Hot air from a radiator leaves a machine's body through its roof, where fitters also walk. This piece covers the opening.

- Opening: 800 x 280 mm, in 2 mm steel sheet. Tubes 40 mm wide run under the sheet along both long edges, and one crosses under the opening, 50 mm from its middle. On the sheet, the feet of a hoop to hold on to stand 5 mm outside one long edge.
- Air: 1 m³/s, at no more than 8 m/s through the openings.
- Load: a person of 100 kg on one flat boot sole, 280 x 100 mm, in either direction.
- No gap wider than 25 mm.
- It stays on the roof for good, in sun, sand and rain, and must not be a step to trip over.
- 40 a year.

At 8 m/s the air needs 0.125 m². A laser-cut plate gives that with no loose bars: 56 slots of 20 x 130 mm open 0.146 m². The cross tube shades about three of them, which leaves 0.138 m² and 7.3 m/s.

The bars between slots run the short way, from tube to tube, because 280 mm is the shorter span. They are 8 mm wide at 28 mm pitch. With the sole along the bars, it may stand on only three of them, so each takes a third of 981 N, or 327 N. Spread over 280 mm, that would bend an 8 x 6 mm bar on its own to 238 MPa, just over the 235 of mild steel. So the bars need the 10 mm rib across the middle, which shares load with neighbouring bars. If it passes on only 60 N from each of the three, they fall to about 160 MPa. The next bar on each side then takes 90 N at its middle, which bends it to 131 MPa, and the rib itself bends to 56 MPa.

The plate is 840 x 288 mm and laps the opening by 20 mm at the ends and 4 mm at the sides, where it ends 1 mm short of the hoop's feet. It is welded to the roof and powder coated with it. Its edge stands only 6 mm high.

The part in CadQuery (millimetres):

```python
"""Roof grille. Lies on two stringers, and bears a boot."""

import cadquery as cq

COWL = (800, 280)
GRILLE_T = 6
GRILLE_SLOT = (20, 130)
GRILLE_PITCH = (28, 140)
FRAME_W = 40

columns = round((COWL[0] - GRILLE_SLOT[0]) / GRILLE_PITCH[0])
rows = round(COWL[1] / GRILLE_PITCH[1])

grille = (
    cq.Workplane("XY")
    .rect(COWL[0] + FRAME_W, COWL[1] + 8)
    .extrude(GRILLE_T)
    .edges("|Z")
    .fillet(6)
    .faces(">Z")
    .workplane(origin=(0, 0, GRILLE_T))
    .rarray(*GRILLE_PITCH, columns, rows)
    .rect(*GRILLE_SLOT)
    .cutThruAll()
)

result = grille
```
